Inside a sealant cartridge of 46 mm bore, this part presses on the piston with 1 kN, at times 1.5 kN, from the front end of a caulking gun's rod, whose axis may lie 1.8 mm off the cartridge's. Measured forward from its rear face, which rests on a 15 mm washer, an M5 stud reaches 12.5 mm; a second 15 × 1 mm washer and a lock nut, 8 mm across flats and at most 6.2 mm high, go on from the front with a socket and must not touch the piston. Drawn back, it has 13.5 mm of depth before it would foul a cartridge being dropped in. Sealant gets on it, and 100,000 are made a year.

A 46 mm bore less 1.8 mm of offset on each side leaves 42.4 mm. At 38 mm across, the disc still has 2.2 mm to the wall at the closest point.

The rear washer spreads 1 kN over about 155 mm², an average of 6.5 MPa, or 9.7 MPa at 1.5 kN. Glass-filled nylon, PA6-GF30, carries that, does not rust, and moulds in one shot.

The stack has to fit within 13 mm of depth. A 4 mm seat, the washer and the nut come to 11.2 mm at most, and the stud ends at 12.5 mm, so everything stays behind the face. The pocket round the nut is 15.5 mm wide, for the washer and a socket.

Outside the 21 mm hub, the face is only 3 mm thick, with a rim 4 mm deep. Four 2.2 mm ribs run from the hub to the face and stiffen it without a thick section that would sink. Ribs and pocket have 0.7° of draft, and the mould parts at the front face.

CAD program (CadQuery, mm):

```python
"""Disc. It enters the 46 bore of the cartridge."""

from math import radians, tan
import cadquery as cq

MOULD_DRAFT = 0.7           # pocket, ribs and rim
DISC_D, DISC_RIM = 38, 4
DISC_L, RIB_END_R = 13, 12  # at 13 deep it draws back clear of the cartridge; at the rear the ribs end 12 from the axis
DISC_T, DISC_RIB_T, DISC_RIBS, DISC_HUB_D = 3, 2.2, 4, 21
SEAT_T, SEAT_HOLE, NUT_ROOM = 4, 5.2, 15.5                      # a socket reaches the nut from the front


def outline(corners):
    points = [c[:2] for c in corners]
    sketch = cq.Sketch().polygon(points + points[:1])
    for x, y, radius in corners:
        if radius:
            sketch = sketch.reset().vertices(cq.selectors.NearestToPointSelector((x, y, 0))).fillet(radius)
    return sketch.reset()


back, rim = DISC_L - DISC_T, DISC_L - DISC_RIM
r, hub, room, hole, lean = DISC_D / 2, DISC_HUB_D / 2, NUT_ROOM / 2, SEAT_HOLE / 2, tan(radians(MOULD_DRAFT))
profile = outline([(hole, 0, 0), (hole, SEAT_T, 0), (room, SEAT_T, 0.3), (room + (DISC_L - SEAT_T) * lean, DISC_L, 0.8), (r, DISC_L, 0),
                   (r - DISC_RIM * lean, rim, 0.8), (r - 2.2, rim, 0.5), (r - 2.6, back, 0), (hub + 0.3, back, 1.5), (hub, 0, 0.8)])
disc = cq.Workplane("XZ").placeSketch(profile).revolve(360, (0, 0, 0), (0, 1, 0))

top, foot = DISC_RIB_T / 2, DISC_RIB_T / 2 - back * lean
rib = (
    cq.Workplane("YZ")
    .polyline([(-foot, 0), (foot, 0), (top, back), (-top, back)]).close()
    .extrude(DISC_D, both=True)
    .intersect(
        cq.Workplane("XZ")
        .polyline([(hub - 1, back), (hub - 1, 1), (RIB_END_R, 1), (r - 1.5, back)]).close()
        .extrude(DISC_RIB_T, both=True)
    )
)
for i in range(DISC_RIBS):
    disc = disc.union(rib.rotate((0, 0, 0), (0, 0, 1), i * 360 / DISC_RIBS))

result = disc
```
